- Job: one of two pieces that close the magnetic path of a common-mode choke. The choke keeps 65 kHz switching noise off the mains.
- Windings: two of 38 turns on one leg, each to reach about 5 mH. The 1.1 A mains current cancels between them.
- Datum: the middle of the bobbin's bore, which lies parallel to the circuit board. The bobbin is wound before the core goes in.
- Bore: 6.4 mm wide and 4.9 mm high at its narrowest, open at both ends.
- Bobbin cheeks: they reach 5.8 mm each way along the bore and 8.45 mm above its axis.
- Pin bars under the bore: tops 4.45 mm below the axis, reaching 9.8 mm each way.
- Room: 16.5 mm above the axis, 17 mm each way along it.
- Surroundings: vented case in a 50 °C cabinet.
- Number: 400,000 a year, two per supply.

The bobbin is already wound, so the core must come in parts. Two equal U pieces meeting in the middle need only one pressing die.

The legs and back are all 4.5 x 6 mm, so the flux finds 27 mm² everywhere. The closed path is about 56 mm long. For 5 mH the permeability must be 5 mH x 56 mm / (µ0 x 38² x 27 mm²), or about 5700. That calls for manganese-zinc ferrite.

At that permeability, 0.01 mm of air counts as 57 mm of ferrite and halves the inductance. The leg ends are therefore ground flat after sintering. Ground ends still leave some 0.002 mm of air at each of the two joints, and with a ferrite of 5700 that would bring 5 mH down to about 3.6 mH. The ferrite must therefore be a 10,000 grade: 56 mm / 10,000 + 0.004 mm is 0.0096 mm, within the 56 mm / 5700 = 0.0098 mm that 5 mH allows.

The U is pressed through its 6 mm thickness, where its outline is constant. The leg has 0.2 mm of play per side in the bore, which takes up the spread of sintered sizes. The window, 7 x 6 mm in each half, clears the cheeks by 0.2 mm at each end and at least 0.6 mm above.

The part in build123d (millimetres):

```python
"""Choke core. One U of the common-mode choke; it stands on its back, about the leg that goes into the bobbin."""

from build123d import *

U_W, U_H, U_T, U_LEG = 16, 10.5, 6, 4.5
CUT = Mode.SUBTRACT


def between(x0, x1, y0, y1):
    """A rectangle by its edges."""
    return Pos((x0 + x1) / 2, (y0 + y1) / 2) * Face.make_rect(abs(x1 - x0), abs(y1 - y0))


height = U_H

with BuildPart() as core:
    with BuildSketch(Plane.XZ):
        add(between(-U_LEG / 2, U_W - U_LEG / 2, 0, height))
        add(between(U_LEG / 2, U_W - 1.5 * U_LEG, U_LEG, height), mode=CUT)
    extrude(amount=U_T / 2, both=True)

result = core.part
```
